- Job: close the front of a bracket in which a band saw's guide post slides, and keep the post and its pinion in.
- Datum: the post's axis (x = 0) at the pinion's height (z = 0), on the bracket's front face.
- The bracket's face spans x = -30.5 to 43.5 and z = -46 to 54.
- The post is 25 square and stands 0.2 behind the face. So does the pinion's hub, at x = 31.75.
- M6 threads: x = -20.5 and 27.5, z = -37 and 47.
- M6 setting screws behind the cover must stay reachable: (-20.5, -25), (-20.5, 35), (27.5, -25) and (36.5, 40).
- A worm along z = 21.75, right of the post, needs grease from the front.
- A pin standing 3 out of the post must stop at z = 54.
- Load: the post presses forward at the top with about 400 N.
- Lock: an M8 knob screw bears on the post's back at z = 0 and presses it onto the cover. Turned by hand with 2.4 N m it gives 2,400 N mm / (0.2 x 8 mm) = 1,500 N.
- 1,500 a year.

A flat plate is enough, laser-cut from S235; it is 4 mm thick. The post's push lands between two screws 48 mm apart. Spread over the post's width it bends the plate with 200 N x 17.75 mm = 3,550 N mm. In a 3 mm plate, a strip 20 mm wide has a section modulus of 30 mm³, so the stress would be about 118 MPa.

The lock adds 1,500 N x 37 / 84 = 660 N at the upper screws. With 1,060 N in all, the same strip would come to about 314 MPa, and S235 yields at 235 MPa. So 3 mm is too thin; at 4 mm the stress is 314 x 9 / 16 = 177 MPa.

The top edge lies at z = 54, level with the bracket, and is at least as thick as the pin stands out. It serves as the post's lower stop without another piece.

Four 6.6 mm holes take the screws. Three 7 mm holes leave the setting screws free behind the cover; the fourth screw's axis lies 2.5 mm outside the outline, so its 3 mm key passes the edge. A notch from z = 10 to 38 opens the worm for greasing.

Below the notch the plate reaches out to x = 40.5 and covers the pinion's hub. Tumbling and blackening finish it.

The part in build123d (millimetres):

```python
"""Bracket cover. Keeps the post and the pinion in; the worm is greased through its notch.

Drawn flat from the brief's datum: y is the brief's z, and z runs forward from the bracket's face.
"""

from math import radians, sin, tan
from build123d import *

CUT = Mode.SUBTRACT
CLEAR = {4: 4.5, 5: 5.5, 6: 6.6, 8: 9, 10: 11, 12: 13}  # clearance holes
POST_X = 195.5
POST_W = 25
BRACKET_X = 165
BRACKET_RIGHT = 239
BRACKET_LOW = 1440
BRACKET_TOP = 1540
COVER_T = 4
BRACKET_SCREWS = [(x, z) for x in (175, 223) for z in (1449, 1533)]
JACK_SCREWS = [(175, 1461), (175, 1521), (223, 1461), (232, 1526)]
JACK_KEY_HOLE = 7
MODULE = 1.5
PINION_TEETH = 17
WORM_D = 18
PINION_Z = 1486
RACK_X = POST_X + POST_W / 2
RACK_H = 8
WORM_Z = PINION_Z + (MODULE * PINION_TEETH + WORM_D) / 2
WORM_ROOM = 23


def across(axis, a, b):
    """Sketch plane of a feature from a to b along an axis: x takes (y, z), y takes (x, z), z takes (x, y)."""
    if isinstance(axis, Plane):
        return axis.offset(a)
    return {"x": Plane.YZ.offset(a), "y": Plane.XZ.offset(-b), "z": Plane.XY.offset(a)}[axis]


def outline(plane, corners):
    """A closed sketch through corners (u, v) or (u, v, radius)."""
    points, ends = [Vector(c[0], c[1]) for c in corners], []
    with BuildSketch(plane, mode=Mode.PRIVATE) as sketch:
        with BuildLine():
            for k, (corner, p) in enumerate(zip(corners, points)):
                r = corner[2] if len(corner) > 2 else 0
                back, on = (points[k - 1] - p).normalized(), (points[(k + 1) % len(points)] - p).normalized()
                half = radians(back.get_angle(on)) / 2
                ends.append((p + back * (r / tan(half)), p + on * (r / tan(half))))
                if r:
                    ThreePointArc(ends[k][0], p + (back + on).normalized() * (r / sin(half) - r), ends[k][1])
            for k in range(len(ends)):
                if (ends[k - 1][1] - ends[k][0]).length > 1e-6:
                    Line(ends[k - 1][1], ends[k][0])
        make_face()
    return sketch.sketch


def prism(axis, corners, a, b, mode=Mode.ADD):
    plane = across(axis, a, b)
    extrude(outline(plane, corners), b - a, dir=plane.z_dir, mode=mode)


def circles(axis, places, d, a=0, b=0):
    with BuildSketch(across(axis, a, b)) as sketch:
        with Locations(*places):
            Circle(d / 2)
    return sketch.sketch


def rounds(axis, places, d, a, b, mode=Mode.ADD):
    extrude(circles(axis, places, d, a, b), b - a, mode=mode)


def drill(axis, places, d, a, b):
    rounds(axis, places, d, a, b, CUT)


def on_bracket(x, z):
    return (x - POST_X, z - PINION_Z)


left, ear, right, notch, half = BRACKET_X + 1, BRACKET_RIGHT - 9.5, BRACKET_RIGHT - 3, RACK_X + RACK_H - 3, WORM_ROOM / 2
corners = [(left + 4, BRACKET_LOW + 1), (ear, BRACKET_LOW + 1), (ear, PINION_Z - 22), (right, PINION_Z - 16), (right, WORM_Z - half), (notch, WORM_Z - half),
           (notch, WORM_Z + half + 5), (ear, WORM_Z + half + 5), (ear, BRACKET_TOP), (left, BRACKET_TOP), (left, BRACKET_LOW + 14)]
with BuildPart() as p:
    prism("z", [(*on_bracket(*c), 2) for c in corners], 0, COVER_T)
    drill("z", [on_bracket(*s) for s in BRACKET_SCREWS], CLEAR[6], 0, COVER_T)
    drill("z", [on_bracket(x, z) for x, z in JACK_SCREWS if x < ear], JACK_KEY_HOLE, 0, COVER_T)

result = p.part
```
